- Job: one of two pins, 160 mm apart, on which a 5.6 kg label applicator swings 90 degrees by hand beside a printer.
- Lower neighbour: a fixed aluminium block, 14 mm high, with a reamed 5.0 mm vertical eye right through. The pin turns here.
- Upper neighbour: an aluminium arm, 14 mm high, with the same 5.0 mm eye. The pin stays fast in it.
- The arm must ride 1 mm above the block.
- Plates stand 5 mm from the pin's axis on both sides.
- Steady loads: up to 55 N down, up to 115 N sideways, and 47 N upward that must not lift the pin out.
- The unit is lowered onto both blocks by hand, and must come off again for service.
- Dry hall, greased at assembly; 800 a year.

The pin must be fast above, free below, and easy to find by hand. I turn it from stainless 303, which needs no coating in the greased eye.

The upper 12 mm is 5.03 mm in diameter, a 0.03 mm press fit in the arm. The lower 20 mm is 4.94 mm, which leaves 0.06 mm of play. Between them a 9 mm flange, 1 mm thick, sets the gap and carries the weight. It clears the plates by 0.5 mm. If one pin takes all 55 N, the flange's ring of 44 mm² sees 1.3 MPa.

Sideways, 115 N on the shorter seat, 5 x 12 mm in the arm, is 1.9 MPa on average. The load enters at about the block's mid-height, 14 mm below the middle of that seat, so the seat's edge sees 1.9 x (1 + 6 x 14 / 12) = 15 MPa, which the aluminium bears easily. Where the pin leaves the arm, 115 N x 8 mm = 920 Nmm bends it to 74 MPa; 303 yields above 200 MPa.

The last 4 mm taper at 14 degrees to about 3 mm, so the tip enters the eye before the unit is lined up. A groove 4 mm in diameter and 0.8 mm wide lies just below the block. A standard clip there stops the lift and comes off for service.

The model, in CadQuery:

```python
"""Hinge pin."""

import math
import cadquery as cq

CLIP_THICK = 0.7
CLIP_SLOT = 0.8
HINGE_HIGH = 14
PIN_D, PIN_LONG, PIN_FLANGE_D, PIN_FLANGE = 5, 12, 9, 1
PIN_OUT, PIN_TIP, PIN_TAPER = 20, 4, 14  # the tapered tip finds the eye under the unit's weight
PIN_TIGHT, PIN_PLAY = 0.03, 0.06
PIN_CLIP, PIN_LIFT = 4, 0.15  # a clip under each block holds the unit down against the upward load
PIN_CLIP_Z = -HINGE_HIGH - PIN_LIFT - CLIP_THICK

low_r = (PIN_D - PIN_PLAY) / 2
high_r = (PIN_D + PIN_TIGHT) / 2
top = PIN_FLANGE + PIN_LONG
end = 0.5
drop = round(PIN_TIP * math.tan(math.radians(PIN_TAPER)), 2)

PIN_SECTION = [
    (0, -PIN_OUT),
    (low_r - drop, -PIN_OUT),
    (low_r, -PIN_OUT + PIN_TIP),
    (low_r, 0),
    (PIN_FLANGE_D / 2, 0),
    (PIN_FLANGE_D / 2, PIN_FLANGE),
    (high_r, PIN_FLANGE),
    (high_r, top - end),
    (high_r - end, top),
    (0, top),
]


def make_hinge_pin():
    pin = cq.Workplane("XZ").polyline(PIN_SECTION).close().revolve(360, (0, 0), (0, 1))
    groove = cq.Workplane("XY", origin=(0, 0, PIN_CLIP_Z)).circle(PIN_D).circle(PIN_CLIP / 2).extrude(CLIP_SLOT)
    return pin.cut(groove)


result = make_hinge_pin()
```
